- Carries one glass fireplace door, which turns 90° and then slides 300 back into the casing. One on each side, 2,400 a year.
- Datum: fireplace centre line (x), casing front (y), door's mid-height (z). Millimetres.
- Door: 506 high, 7 kg, centre of mass 197 from its pivot. Pivot axis x = 458, y = -8; 6 mm pins, with a 1.6 washer and 0.3 play at each end.
- Door open: a heel at y = 2 to 20 needs a stop at x = 443.
- Rollers: M6 studs at y = 24 and 180, z = ±200, shoulders at x = 440. They run on a fixed rail inboard.
- Casing, inner face: x = 497; its rear corner is the line x + y = 942. The carriage must clear it when slid back.
- Knocks on the open door's edge; warm air.

The door needs two arms above and below it and a web between, so a channel folded from one 3 mm plate does the job. S355MC is chosen over plain mild steel because its yield is half as high again, for knocks on the open door. Ordinary S355 could crack at the folds, whose inside radius is only 3 mm. Pivot holes are drilled.

The web spans x = 440 to 443: its inner face takes the roller studs, its outer face stops the door's heel. The arms' inner faces are 509.8 mm apart, which is the door plus washers and play. Rounded noses carry the arms forward to the pins. With 70 N of door on the lower arm, a nose 21 mm wide sees about 70 × 10/31.5 = 22 MPa.

Slid back, the arms' square rear corners would cut into the casing's corner. A 21 mm chamfer clears it by 0.7 mm. The channel is alike above and below, so one part turned over serves the other side.

The part in CadQuery (millimetres):

```python
"""Carriage."""

import cadquery as cq

PLATE = 3
DOOR_H = 506
PIVOT_X = 458
PIVOT_Y = -8
PIN_HOLE = 6.3
WASHER = 1.6
PLAY = 0.3
TRACK_DZ = 200
WEB_X = 440
ROLLERS_Y = (24, 180)
ARM_Z = DOOR_H / 2 + WASHER + PLAY + PLATE

far, reach = ROLLERS_Y[1] + 12, PIVOT_X + 12 - WEB_X
inside = (
    cq.Workplane("XY", origin=(WEB_X + PLATE, 2, 0))
    .box(reach, far - 2, 2 * (ARM_Z - PLATE), centered=(False, False, True))
    .edges("|Y and <X").fillet(PLATE)
)
carriage = (
    cq.Workplane("XY", origin=(WEB_X, 2, 0))
    .box(reach, far - 2, 2 * ARM_Z, centered=(False, False, True))
    .edges("|Y and <X").fillet(2 * PLATE)
    .cut(inside)
    .edges("|Z and >X and >Y").chamfer(reach - 3 * PLATE)  # clears the casing's corner
)

for z in (-ARM_Z, ARM_Z - PLATE):
    lug = (
        cq.Workplane("XY", origin=(PIVOT_X + 1.5, PIVOT_Y + 5, z))
        .rect(21, 30)
        .extrude(PLATE)
        .edges("|Z").fillet(5)
    )
    carriage = carriage.union(lug)

pin_holes = (
    cq.Workplane("XY", origin=(PIVOT_X, PIVOT_Y, 0))
    .circle(PIN_HOLE / 2)
    .extrude(ARM_Z + PLATE, both=True)
)
roller_holes = (
    cq.Workplane("YZ", origin=(WEB_X, 0, 0))
    .pushPoints([(y, s * TRACK_DZ) for y in ROLLERS_Y for s in (1, -1)])
    .circle(6.2 / 2)
    .extrude(2 * PLATE, both=True)
)

result = carriage.cut(pin_holes).cut(roller_holes)
```
